The housing carries a welding robot's bend axis and two gear pinions, to the right of a torch cable. Datum: its rear joint face, on the roll axis.

- Joint: six M5 screws 33, 48 and 63 mm right, 48.5 up and down; two 4 mm pins 40 right, 42 up and down. Both pass through an 11 mm wrist plate into the forearm.
- Bend axis: crosswise, 179 ahead. Bearing 40 x 65 x 10, from 54 to 64 right, with two 78 mm ring gears outside it and a 50 x 60 x 5 lip seal inside.
- Pinion axes: fore and aft, 79 right and 18 up, 82 right and 18 down. Each has 12 x 28 x 8 bearings starting 27.5 and 127 ahead, and a 30 mm wheel behind them.
- Two 20 mm drive pinions reach in from behind and mesh with the wheels: 59 right and 29.5 up, 62 right and 6.5 down.
- A retainer with four M4 screws holds the pinion bearings. A ring outside the bend bearing clamps it, with eight M3 screws from the inner side.
- The head's 102 mm rim turns 47.5 mm right.

A cover with an 82 mm spigot and eight M4 screws closes the outer side. Bend torque peaks at 85 N·m, and the tool flange carries 10 kg. Oil inside, drained through an M6 plug below, spatter outside, light because it hangs at the arm's end. 3,000 a year.

Three shafts have to stay true to each other in oil, at the end of the arm. One A356 sand casting does that with few joints, and the seats are bored afterwards.

Both pinion bores are cut from the rear face. They start as a common gear room 27.6 mm deep, with 32 mm bores for the 30 mm wheels, and go on at 28 mm for the bearings. The bend axis is bored from the outer side: 82 mm past the ring gears, then 65 mm for the bearing. That seat leaves the bearing 0.1 mm proud, so its clamp bears on it.

The inner face lies 48 mm out, half a millimetre from the turning rim, so it is machined too: a sand-cast skin can stand a millimetre proud. Behind it a pocket takes out weight and leaves 7 mm of wall over the nearer pinion bore.

The outer side lies 103 mm right at the joint. At 100, where it runs further ahead, it would leave 2 mm of wall beside the lower wheel's bore and, at the lead-in, 1.5 mm of joint face to hold the oil, and the casting can be a millimetre out. At 103 they are 5 and 4.5 mm, for some 30 g. From 15 mm ahead the side slopes in, to reach 100 at 69 mm, and leaves 4.3 mm of wall at the gear room's end. The wrist plate's designer is asked to move its edge out 3 mm as well, to 103: at 100 the plate would cover only 1.5 mm of that face.

At the joint, the bend torque and the weight ahead pull three screws, 97 mm from the other three. Load, head and housing, taken as 15 kg at 2 g, pull 294 N at the bend axis and add 294 × 0.179 = 53 N·m to the 85: 138 / (3 × 0.097) = 474 N each, light for M5. Flutes in the top and bottom let the driver in.

The part in CadQuery (millimetres):

```python
"""Wrist housing.

x runs forward, y to the left and z up. The rear joint face lies at x = 461, and the roll axis at y = z = 0.
"""

import math
import cadquery as cq

X, Y, Z = cq.Vector(1, 0, 0), cq.Vector(0, 1, 0), cq.Vector(0, 0, 1)


class Bolts:
    """A screwed joint. The points lie on the tapped face, and way leads from there to the heads."""

    def __init__(self, points, way, size, length, grip, sink=0):
        self.points = points
        self.way = way
        self.size = size
        self.length = length
        self.grip = grip
        self.sink = sink  # depth of the counterbore


class Seat:
    """A stepped bore: (diameter, depth) from a face that looks along way."""

    def __init__(self, at, way, steps, fits=()):
        self.at = at
        self.way = way
        self.steps = steps
        self.fits = fits  # the deeper steps that take a bearing, seal or spigot: like the first, each has a lead-in


class Gear:
    """A spur gear: the teeth run from z = 0 to width, the hub on to length."""

    def __init__(self, module, teeth, width, hub, length, bore):
        self.module = module
        self.teeth = teeth
        self.width = width
        self.hub = hub
        self.length = length
        self.bore = bore


class Hypoid:
    """A high-ratio hypoid set: a left-hand thread that lies across the face of its ring, off the ring's axis."""

    def __init__(self, starts, teeth, offset, diameter, length, lead, depth, crest, inside, outside, run_out):
        self.starts = starts
        self.teeth = teeth
        self.offset = offset
        self.diameter = diameter
        self.length = length
        self.lead = lead
        self.depth = depth
        self.crest = crest
        self.inside = inside
        self.outside = outside
        self.run_out = run_out  # over this length the thread's root rises to the shank, which has no neck


class Dowels:
    """A pinned joint. The points lie on the joint's face, and half of each pin on either side of it."""

    def __init__(self, points, size=4, length=10):
        self.points = points
        self.size = size
        self.length = length


class Mark:
    """An engraved line in a face that looks along way."""

    def __init__(self, start, end, way):
        self.start = start
        self.end = end
        self.way = way


def facing(at, way):
    """The plane at a point that looks along way."""
    return cq.Plane(at, Y if abs(way.x) > 0.9 else X, way)


def polar(radius, angle):
    return radius * math.cos(math.radians(angle)), radius * math.sin(math.radians(angle))


def circle_of(at, way, diameter, count, first=0.0, step=None):
    return [facing(at, way).toWorldCoords(polar(diameter / 2, first + k * (step or 360 / count))) for k in range(count)]


def grid(xs, ys, zs):
    return [cq.Vector(x, y, z) for x in xs for y in ys for z in zs]


def oblong(u0, u1, v0, v1, radius=0):
    return [(u0, v0, radius), (u1, v0, radius), (u1, v1, radius), (u0, v1, radius)]


def octagon(flats, radius=0, u=0, v=0):
    return [(u + a, v + b, radius) for a, b in (polar(flats / 2 / math.cos(math.pi / 8), 22.5 + 45 * k) for k in range(8))]


def mirrored(half):
    """An outline that is symmetric about v = 0, from its upper half."""
    return half + [(c[0], -c[1], *c[2:]) for c in half[::-1]]


def centre_distance(a, b):
    return a.module * (a.teeth + b.teeth) / 2


FOREARM_LENGTH = 640
PITCH = {3: 0.5, 4: 0.7, 5: 0.8, 6: 1, 8: 1.25, 10: 1.5, 12: 1, 16: 2}  # ISO 261; M12 is the fine thread of lock nuts and torch
CLEARANCE = {3: 3.4, 4: 4.5, 5: 5.5, 6: 6.6, 8: 9, 10: 11, 16: 18}  # ISO 273
COUNTERBORE = {3: 6.5, 4: 8, 5: 9.5, 6: 11, 8: 14.5, 10: 18}
SPOT_FACE = {6: 16, 8: 20, 10: 22}
SPOT_DEPTH = 1.5
LEAD_IN = 0.5
MARK_DEPTH = 0.8
NIP = 0.1  # a bearing stands so far out of its seat, so that its clamp bears on it
GASKET = 0.5
BEARINGS = {"wrist pinion": (12, 28, 8)}  # bore, outside, width
MOTOR_PINION = Gear(1, 18, 11, 14, 21, 8)
WRIST_WHEEL = Gear(1, 28, 9, 14, 19, 8)
WRIST_HYPOID = Hypoid(1, 30, 18, 16, 19.5, 4.8, 2.25, 1.4, 58, 78, 5)
FOREARM_FRONT = 450
SIDE_COVER_FACE = -100
WRIST_SEAM, WRIST_MESH_ANGLE = 461, 30
WRIST_CENTRES = centre_distance(MOTOR_PINION, WRIST_WHEEL)
PINION_STAGGER = 3  # each pinion lies 2 deep in its own ring's teeth, and 1 clear of the other's
J6_PINION_AT = facing((WRIST_SEAM + 4, -82, -WRIST_HYPOID.offset), X)
J5_PINION_AT = facing(J6_PINION_AT.origin + cq.Vector(0, PINION_STAGGER, 2 * WRIST_HYPOID.offset), X)
MOTOR_LINE, MESH_RISE = J6_PINION_AT.origin.y + polar(WRIST_CENTRES, WRIST_MESH_ANGLE)[0], polar(WRIST_CENTRES, WRIST_MESH_ANGLE)[1]
J6_MOTOR_AT = facing((FOREARM_FRONT, MOTOR_LINE, MESH_RISE - WRIST_HYPOID.offset), X)
SHAFT_LINE = (MOTOR_LINE + PINION_STAGGER, MESH_RISE + WRIST_HYPOID.offset)
WRIST_OUTER, WRIST_INNER, WRIST_NOSE = -102, -48, 102
WRIST_FLANGE = mirrored([(SIDE_COVER_FACE - 3, 35, 10), (-80, 55, 6), (-25, 55, 6)])  # 3 further out than the beam, for 5 of wall beside the lower wheel's bore
WRIST_BEAM = mirrored([(SIDE_COVER_FACE, 33, 10), (-82, 50, 6), (-25, 50, 6)])
WRIST_PLAN = [(WRIST_SEAM, -110), (FOREARM_LENGTH, -110), (FOREARM_LENGTH, WRIST_INNER - 1), (540, WRIST_INNER - 1, 120), (490, -40, 20), (474, -25), (WRIST_SEAM, -25)]
WRIST_COVER_TAIL = (566, 18)  # x and half width of its rear edge
WRIST_BOLTS = Bolts(grid([FOREARM_FRONT], (-63, -48, -33), (-48.5, 48.5)), X, 5, 35, 24)
WRIST_FLUTES, WRIST_FLUTE_FLOOR, WRIST_FLUTE_SPAN = [(-68, -58), (-53, -15)], 43.5, (FOREARM_FRONT + WRIST_BOLTS.grip, 520)
WRIST_DOWELS = Dowels(grid([FOREARM_FRONT], [-40], (-42, 42)))  # longer by the wrist plate, which they pass
WRIST_SEAM_DOWELS = Dowels([p + X * (WRIST_SEAM - FOREARM_FRONT) for p in WRIST_DOWELS.points], length=12)
PINION_BEARINGS = (23.5, 123)  # z of their rear faces
PINION_SHOULDER = PINION_BEARINGS[1] + BEARINGS["wrist pinion"][2]
WRIST_GEAR_FLOOR = J5_PINION_AT.origin.x + PINION_BEARINGS[0]
WRIST_GEAR_DEPTH, PINION_LINES = WRIST_GEAR_FLOOR + NIP - WRIST_SEAM, [(at.origin.y, at.origin.z) for at in (J5_PINION_AT, J6_PINION_AT)]
RETAINER_MIDDLE, RETAINER_EARS = J6_PINION_AT.origin.y + PINION_STAGGER / 2, [(y, math.copysign(37.5, z)) for y, z in PINION_LINES]
WRIST_RETAINER = (23.5, 31, 13, 5)  # bores, across its rings, across its ears, thickness
WRIST_RETAINER_BOLTS = Bolts([cq.Vector(WRIST_GEAR_FLOOR, y, z) for y, z in RETAINER_EARS + [(RETAINER_MIDDLE - 11, 0), (RETAINER_MIDDLE + 11, 0)]], -X, 4, 16, WRIST_RETAINER[3])
WRIST_PINION_SEATS = [Seat((WRIST_SEAM, *line), -X, [(32, WRIST_GEAR_DEPTH), (28, J5_PINION_AT.origin.x + PINION_SHOULDER - WRIST_SEAM), (23, 151)], fits=(1,)) for line in PINION_LINES]
WRIST_GEAR_SEATS = [Seat((WRIST_SEAM, *line), -X, [(d, WRIST_GEAR_DEPTH)]) for d, lines in
                    [(23, [SHAFT_LINE, (MOTOR_LINE, J6_MOTOR_AT.origin.z)]), (32, [(RETAINER_MIDDLE, 0)]), (14, RETAINER_EARS)] for line in lines]
J5_SEAT = Seat((FOREARM_LENGTH, WRIST_OUTER, 0), -Y, [(82, 38 + NIP), (65, 48), (60, 55)], fits=(1,))
J5_SEAL_SEAT = Seat((FOREARM_LENGTH, WRIST_INNER, 0), Y, [(60, 6)])  # the same bore, as its seal enters it
J5_CLAMP_AT = facing((FOREARM_LENGTH, -64, 0), -Y)
J5_CLAMP_BOLTS = Bolts(circle_of(J5_CLAMP_AT.origin, Y, 73, 8, 22.5), Y, 3, 12, 9.3, 6.7)  # their tips stay inside the clamp ring, clear of the gear
WRIST_COVER_BOLTS = Bolts(circle_of(J5_SEAT.at, -Y, 97, 4, -67.5, 45) + [cq.Vector(x, WRIST_OUTER, z) for x, z in mirrored([(612, 40.5), (595, 30)])], -Y, 4, 10, 3.5 + GASKET, 6)
WRIST_DRAIN_PLUG = Bolts([cq.Vector(FOREARM_LENGTH, -84, SPOT_DEPTH - WRIST_NOSE / 2)], -Z, 6, 6, 0)
J5_MARK = Mark(*grid([FOREARM_LENGTH], (-62, -52), [WRIST_NOSE / 2]), Z)


def outline(workplane, corners):
    """The closed wire through corners, each rounded to its radius."""
    points, spans = [cq.Vector(c[0], c[1]) for c in corners], []
    for k, (corner, p) in enumerate(zip(corners, points)):
        radius = corner[2] if len(corner) > 2 else 0
        if not radius:
            spans.append((p,))
            continue
        back, on = (points[k - 1] - p).normalized(), (points[(k + 1) % len(points)] - p).normalized()
        half = back.getAngle(on) / 2
        run = radius / math.tan(half)
        spans.append((p + back * run, p + (back + on).normalized() * (radius / math.sin(half) - radius), p + on * run))
    path = workplane.moveTo(spans[0][0].x, spans[0][0].y)
    for span, following in zip(spans, spans[1:] + spans[:1]):
        if len(span) == 3:
            path = path.threePointArc((span[1].x, span[1].y), (span[2].x, span[2].y))
        if (following[0] - span[-1]).Length > 1e-5:
            path = path.lineTo(following[0].x, following[0].y)
    return path.close()


def sink(points, way, profile):
    """Holes of one profile (diameter, height over the point)."""
    corners = [(0, profile[0][1]), *[(d / 2, z) for d, z in profile if d], (0, profile[-1][1])]
    tool = cq.Workplane("XZ").polyline(corners).close().revolve(360, (0, 0, 0), (0, 1, 0)).val()
    return cq.Workplane("XY").newObject([tool.moved(cq.Location(facing(p, way))) for p in points])


def tap_depths(bolts):
    """Depth of the thread, and of the core hole under it."""
    thread = bolts.length - bolts.grip + 2.5 * PITCH[bolts.size]
    return thread, thread + 2 * PITCH[bolts.size]


def tapped_through(bolts, further=2.5):
    """The same joint in a wall that the screws nearly pass."""
    return Bolts(bolts.points, bolts.way, bolts.size, bolts.length + further, bolts.grip, bolts.sink)


def tap_drill(size):
    return round(size - PITCH[size] + 0.01, 1)


def tapped(bolts):
    (thread, deep), core = tap_depths(bolts), tap_drill(bolts.size)
    return sink(bolts.points, bolts.way, [(bolts.size, 0), (bolts.size, -thread), (core, -thread), (core, -deep), (0, -deep - 0.18 * core)])


def spot_faced(plugs):
    return sink(plugs.points, plugs.way, [(SPOT_FACE[plugs.size], 2 * SPOT_DEPTH), (SPOT_FACE[plugs.size], 0)])


def drilled(bolts):
    """Clearance holes from the tapped face up to the heads, with their counterbores."""
    hole, top = CLEARANCE[bolts.size], bolts.grip
    return sink(bolts.points, bolts.way, [(hole, 0), (hole, top)] + [(COUNTERBORE[bolts.size], z) for z in (top, top + bolts.sink) if bolts.sink])


def bored(seat):
    walls, top = [], 0
    for k, (d, depth) in enumerate(seat.steps):
        mouth = [(d + 2 * LEAD_IN, -top), (d, -top - LEAD_IN)] if k in (0, *seat.fits) else [(d, -top)]
        walls, top = [*walls, *mouth, (d, -depth)], depth
    return sink([seat.at], seat.way, walls)


def reamed(pins, way):
    """Dowel holes in a face that looks along way."""
    size, depth = pins.size, pins.length / 2
    return sink(pins.points, way, [(size, 0), (size, -depth), (size - 0.2, -depth), (size - 0.2, -depth - 1), (0, -depth - 1 - 0.18 * (size - 0.2))])


def engraved(mark):
    line = mark.end - mark.start
    return (
        cq.Workplane(cq.Plane((mark.start + mark.end) * 0.5, line, -mark.way))
        .slot2D(line.Length + 2 * MARK_DEPTH, 2 * MARK_DEPTH)
        .extrude(MARK_DEPTH - 0.02, taper=45)
    )


def wrist_cover_outline():
    tail = [(WRIST_COVER_TAIL[0], side * WRIST_COVER_TAIL[1], 10) for side in (1, -1)]
    nose = octagon(WRIST_NOSE, 14, u=FOREARM_LENGTH)
    return nose[:3] + tail + nose[5:]


def cast_wrist_housing():
    sections = [(WRIST_SEAM, WRIST_FLANGE), (476, WRIST_FLANGE), (530, WRIST_BEAM), (FOREARM_LENGTH, WRIST_BEAM)]
    beam = cq.Solid.makeLoft([outline(cq.Workplane("YZ", origin=(x, 0, 0)), section).val() for x, section in sections], True)
    plan = outline(cq.Workplane("XY", origin=(0, 0, -60)), WRIST_PLAN).extrude(120)
    nose = outline(cq.Workplane("XZ", origin=(0, WRIST_INNER - 3, 0)), wrist_cover_outline()).extrude(WRIST_INNER - 3 - WRIST_OUTER)
    boss = cq.Workplane("XZ", origin=(FOREARM_LENGTH, WRIST_INNER, 0)).circle((WRIST_NOSE - 4) / 2).extrude(10)
    lightening = (
        cq.Workplane("XZ", origin=((502 + 584) / 2, -20, 0))
        .rect(584 - 502, 72)
        .extrude(58 - 20)
        .edges("|Y")
        .fillet(12)
        .faces("<Y")
        .edges()
        .fillet(5)
    )
    housing = cq.Workplane(obj=beam).intersect(plan).union(nose).union(boss).cut(lightening)
    for side in (-1, 1):  # flutes for the screws
        for start, end in WRIST_FLUTES:
            flute = oblong(start, end, *sorted((side * WRIST_FLUTE_FLOOR, side * 70)), 5)
            housing = housing.cut(
                outline(cq.Workplane("YZ", origin=(WRIST_FLUTE_SPAN[0], 0, 0)), flute).extrude(WRIST_FLUTE_SPAN[1] - WRIST_FLUTE_SPAN[0])
            )
    return housing


housing = cast_wrist_housing()
for seat in (J5_SEAT, J5_SEAL_SEAT, *WRIST_PINION_SEATS, *WRIST_GEAR_SEATS):
    housing = housing.cut(bored(seat))

result = (
    housing.cut(drilled(WRIST_BOLTS))
    .cut(drilled(J5_CLAMP_BOLTS))
    .cut(tapped(WRIST_COVER_BOLTS))
    .cut(tapped(WRIST_RETAINER_BOLTS))
    .cut(tapped(tapped_through(WRIST_DRAIN_PLUG, 4)))
    .cut(spot_faced(WRIST_DRAIN_PLUG))
    .cut(reamed(WRIST_SEAM_DOWELS, -X))
    .cut(engraved(J5_MARK))
)
```
